A rotary drive sits on a vacuum box and needs a rigid, leak-tight base between the box's wall and the drive, 600 a year. Measured from the box's middle plane, the wall is 304 sheet 4 mm thick with its outside at height 32 and has a 58.4 mm hole in a raised flat 64 mm across; at height 72 the base supports a 70 mm feedthrough flange with two flats 52 mm apart, held by two M5 screws on a 60 mm circle, and an actuator drum, held by two M8 screws on a 77 mm circle a quarter turn from them, outside the flats. The feedthrough's 50 mm body reaches down to height 28 and seals at 32.5 with an O-ring that stands 51.3 mm across before it enters, its axis must be square to the valve seats, and the drive, stalled at 7 bar, twists the base with 91 Nm while the box is under vacuum and baked at 150 °C.

Welding pulls the wall out of true, yet the shaft in this base must stand square to the seats. The 50 mm bore and the top face are therefore finished after welding, together with the seats.

A ring turned from 304 suits the job: it welds to the wall and seals in the vacuum. Its 58 mm spigot fills the hole through the full 4 mm of the wall, and the shoulder rests on the outside. The bore is plain, because the O-ring seals on its surface. Its mouth opens to 51.6 mm and narrows over 2.4 mm, so the 51.3 mm ring is squeezed gradually and not cut.

The outside is 97 mm, which leaves 6 mm of metal beyond the M8 threads. These take the torque: 91 Nm on a 77 mm circle is 1.2 kN a screw if friction gives no help. All four holes are blind and end well above the seal, so they stay on the air side.

The model, in OpenSCAD:

```openscad
// Boss. Its bore and top are finished after welding, square to the seats.

$fn = 192;

WALL_Z = 16;
SHEET = 4;  // sags 0.7 under vacuum
DISC_H = 16;
BOSS_D = 97;
BOSS_Z = 72;
BOSS_SPIGOT = 58;
FEED_D = 50;
FEED_PCD = 60;
DRUM_PCD = 77;
DRUM_TURN = 10;
DRUM_TAP = [8, 6.8, 13, 17];  // thread diameter, core, thread depth, core depth
FEED_TAP = [5, 4.2, 10, 13];

stock = 0;
eps = 0.01;

function circle_of(radius, count, start = 0) =
    [for (k = [0 : count - 1]) radius * [cos(start + k * 360 / count), sin(start + k * 360 / count)]];

DRUM_SCREWS = circle_of(DRUM_PCD / 2, 2, DRUM_TURN);
FEED_SCREWS = circle_of(FEED_PCD / 2, 2, DRUM_TURN + 90);

r = BOSS_D / 2;
bore = FEED_D / 2 - stock;
foot = WALL_Z + DISC_H;

// A profile of [radius, z], revolved about z.
module turned(points) {
    rotate_extrude() polygon(points);
}

// A hole from z = 0 down, with the drill's point.
module drilled(d, depth, angle = 140) {
    turned([[0, eps], [d / 2, eps], [d / 2, -depth], [0, -depth - d / 2 / tan(angle / 2)]]);
}

module tapped(tap) {
    drilled(tap[1], tap[3]);
    translate([0, 0, -tap[2]]) cylinder(d = tap[0], h = tap[2] + eps);
}

difference() {
    turned([
        [bore, foot - SHEET],
        [BOSS_SPIGOT / 2, foot - SHEET],
        [BOSS_SPIGOT / 2, foot],
        [r - 2, foot],
        [r, foot + 2],
        [r, BOSS_Z - 0.5],
        [r - 0.5 - stock, BOSS_Z + stock],
        [FEED_D / 2 + (2.4 + stock) / 3, BOSS_Z + stock],
        [bore, BOSS_Z - 2.4 - 3 * stock]
    ]);
    translate([0, 0, BOSS_Z + stock]) {
        for (p = DRUM_SCREWS) translate(p) tapped(DRUM_TAP);
        for (p = FEED_SCREWS) translate(p) tapped(FEED_TAP);
    }
}
```
